On this plate a wire bonder heats the device that it bonds. Datum: the middle of the top face; y points to the rear.

- A flat top at least 80 mm across, heated to 225 °C, that stays clean and unworn under sliding ceramic.
- It hangs in a heat shield of 106 mm bore, only on four pointed pins at 45°, 135°, 225° and 315°. The pins are 4 mm thick, 7 mm below the top, their tips 41.5 mm from the axis.
- Heater: a cartridge 6.46 x 60 mm, 125 W, wires at the rear.
- Temperature probe: 2.96 x 35 mm, its lead leaving to the rear at x 6, 7 mm below the top.
- An adjustable stop is held by an M3 screw at y 24.
- From below: a thermal cut-out with an M4 stud near the heater, and an M4 earth screw.
- Carries 0.5 kg. 200 a year.

Hot, sliding contact with ceramic rules out a coated or soft face, so the plate is 303 stainless steel, turned and ground flat. It spreads heat less evenly than aluminium, which I accept.

It is 94 mm across, 6 mm clear of the shield all round. At 14 mm thick, the pins and the heater lie at mid-height, with 3.75 mm of steel above the heater. The plate weighs 0.75 kg, so 125 W warm it to 225 °C in about 10 minutes, plus losses.

The pins' holes are 4.1 mm wide and end in cones. Each pin bears only at its tip, which centres the plate and passes little heat.

The heater's 6.5 mm bore lies at x −6 and the probe's 3.05 mm bore at x 6. The stop's M3 thread passes between them. Two M3 threads from below lock heater and probe, and two M4 threads take the cut-out and the earth.

The model, in build123d:

```python
"""Hot plate. Four pointed pins are screwed tight into its conical seats; the heat shield's thin wall gives way as the plate grows by 0.15 at each seat when hot.
The brief's datum, the middle of the top face, lies here at z = 110; x and y are the same."""

import math
from build123d import *

BACK = (0, 1, 0)
UP = (0, 0, 1)
DOWN = (0, 0, -1)
ADD = Mode.ADD
CUT = Mode.SUBTRACT


def polar(r, *angles):
    return [(r * math.cos(math.radians(a)), r * math.sin(math.radians(a))) for a in angles]


HOT_H = 110
HOT_D = 94
HOT_T = 14
SHIELD_D = 112
PIN_H = 103
PLATE_PINS = (45, 135, 225, 315)
PIN_D = 4
PIN_L = 16
PLATE_PIN_R = SHIELD_D / 2 + 1.5
WORK_STOP_Y = 24
HEATER_X = -6
PROBE_X = 6
PROBE_Y = 14
HEATER_GRUB_Y = 18
CUT_OUT_AT = (2, -6)
PLATE_EARTH = (-22, 8, HOT_H - HOT_T)
DRILL_POINT = 0.3  # height of a 118 degree cone, in diameters


def on(at, way=UP, x=None):
    """The place at a point whose z axis points the given way."""
    return Location(Plane(origin=tuple(at), x_dir=x, z_dir=tuple(way)))


def outline(corners, plane=Plane.XY):
    """A sketch through corners (u, v) or (u, v, radius)."""
    with BuildSketch(plane) as sketch:
        with BuildLine():
            Polyline(*[c[:2] for c in corners], close=True)
        make_face()
        for corner in corners:
            if corner[2:] and corner[2]:
                fillet(sketch.vertices().sort_by_distance((*corner[:2], 0))[0], corner[2])
    return sketch.sketch


def boss(d, spots, way, length, mode=ADD):
    with Locations(*[on(at, way) for at in spots]):
        Cylinder(d / 2, length, align=(Align.CENTER, Align.CENTER, Align.MIN), mode=mode)


def drill(d, spots, way, depth):
    boss(d, spots, way, depth, CUT)


def turn(profile, bore=0, mode=ADD, frame=Location()):
    """Revolves an outer profile of (diameter, z) or (diameter, z, radius) about z; with bore=None the profile is closed in itself."""
    corners = [(p[0] / 2, *p[1:]) for p in profile]
    if bore is not None:
        corners += [(bore / 2, p[1]) for p in (profile[-1], profile[0]) if p[0] != bore]
    return revolve(outline(corners, Plane(frame * Location(Plane.XZ))), Axis(frame.position, Plane(frame).z_dir), mode=mode)


stock = 0

seat, apex = PIN_D + 0.1, -PIN_L - DRILL_POINT
with BuildPart() as plate:
    turn([(HOT_D - 1, HOT_H - HOT_T), (HOT_D, HOT_H - HOT_T + 0.5), (HOT_D, HOT_H - 0.5), (HOT_D - 1 - 2 * stock, HOT_H + stock)])
    for x, y in polar(1, *PLATE_PINS):
        turn([(0, apex), (seat, apex + seat * DRILL_POINT), (seat, 0)], mode=CUT, frame=on((PLATE_PIN_R * x, PLATE_PIN_R * y, PIN_H), (x, y, 0)))
    drill(6.5, [(HEATER_X, -23, PIN_H)], BACK, 71)
    drill(3.05, [(PROBE_X, PROBE_Y, PIN_H)], BACK, 40)
    drill(3, [(0, WORK_STOP_Y, HOT_H + stock)], DOWN, HOT_T + stock)
    drill(3, [(x, HEATER_GRUB_Y, HOT_H - HOT_T) for x in (HEATER_X, PROBE_X)], UP, 7)
    drill(4, [(*CUT_OUT_AT, HOT_H - HOT_T), PLATE_EARTH], UP, 9)

result = plate.part
```
